We need a plate that ties a robot arm's base to a workshop's concrete floor, 300 a year. Measured from the plate's centre, the base has a foot of 690 x 430 mm with four M20 screws on 610 x 376, put in from above, and two 12 mm locating pins at (240, -196) and (-240, 196) that reach 14 mm into the plate. The pin holes must lie within 0.1 mm.

In a crash the arm tips the plate with 32 kN m in any direction and twists it with 28 kN m. The floor takes M20 anchors, good for 40 kN of pull each. The plate may cover 1.3 x 0.95 m at most, and people will walk past its edges.

The anchor pull sets the spread. With four anchors on 912 x 700, the worst corner sees 32 kN m / 4 × √(1/456² + 1/350²) = 29 kN, inside the 40 allowed. At the base's own 610 x 376 pattern it would be 50 kN, so the anchors have to stand well outside the foot. The plate becomes 1,160 x 840.

Between the line of base screws and the anchors there are 162 mm. Two anchors at 23 kN each bend the plate there with 7.4 kN m, about 43 MPa over its full width at 30 mm thick. S235 is ample.

It is flame-cut, then drilled, tapped and reamed through a jig, which holds the pin holes where a torch couldn't. The M20 threads run through the whole 30 mm, so the base needs no nuts underneath. Anchor holes are 22 mm. A 1.5 mm chamfer runs round the upper edge and takes off the torch's sharp corner.

The part in CadQuery (millimetres):

```python
"""Floor plate."""

import math
import cadquery as cq

PLATE_T = 30
DRILL_POINT = 140


def corners(w, h):
    return ((w / 2, h / 2), (-w / 2, h / 2), (-w / 2, -h / 2), (w / 2, -h / 2))


PLATE_W, PLATE_D = 1160, 840
PLATE_EDGE = 1.5  # the chamfer on the upper edge, wider than a flame cut strays
ANCHORS = corners(912, 700)
BASE_BOLTS = corners(610, 376)
BASE_DOWELS = ((240, -196), (-240, 196))
ANCHOR_D = 22  # clearance for M20
BASE_THREAD_D = 20  # M20, threaded right through
DOWEL_D, DOWEL_DEPTH = 12, 14

plate = (
    cq.Workplane("XY")
    .box(PLATE_W, PLATE_D, PLATE_T, centered=(True, True, False))
    .edges("|Z")
    .fillet(6)
    .faces(">Z")
    .edges()
    .chamfer(PLATE_EDGE)
)

# anchor holes and base threads
plate = (
    plate.faces(">Z")
    .workplane(origin=(0, 0, PLATE_T))
    .pushPoints(ANCHORS)
    .hole(ANCHOR_D)
    .faces(">Z")
    .workplane(origin=(0, 0, PLATE_T))
    .pushPoints(BASE_BOLTS)
    .hole(BASE_THREAD_D)
)

# dowel holes, blind with a drill point
tip = DOWEL_DEPTH + DOWEL_D / 2 / math.tan(math.radians(DRILL_POINT / 2))
dowel_hole = (
    cq.Workplane("XZ")
    .polyline([(0, -tip), (DOWEL_D / 2, -DOWEL_DEPTH), (DOWEL_D / 2, 1), (0, 1)])
    .close()
    .revolve(360, (0, 0, 0), (0, 1, 0))
)
for x, y in BASE_DOWELS:
    plate = plate.cut(dowel_hole.translate((x, y, PLATE_T)))

result = plate
```
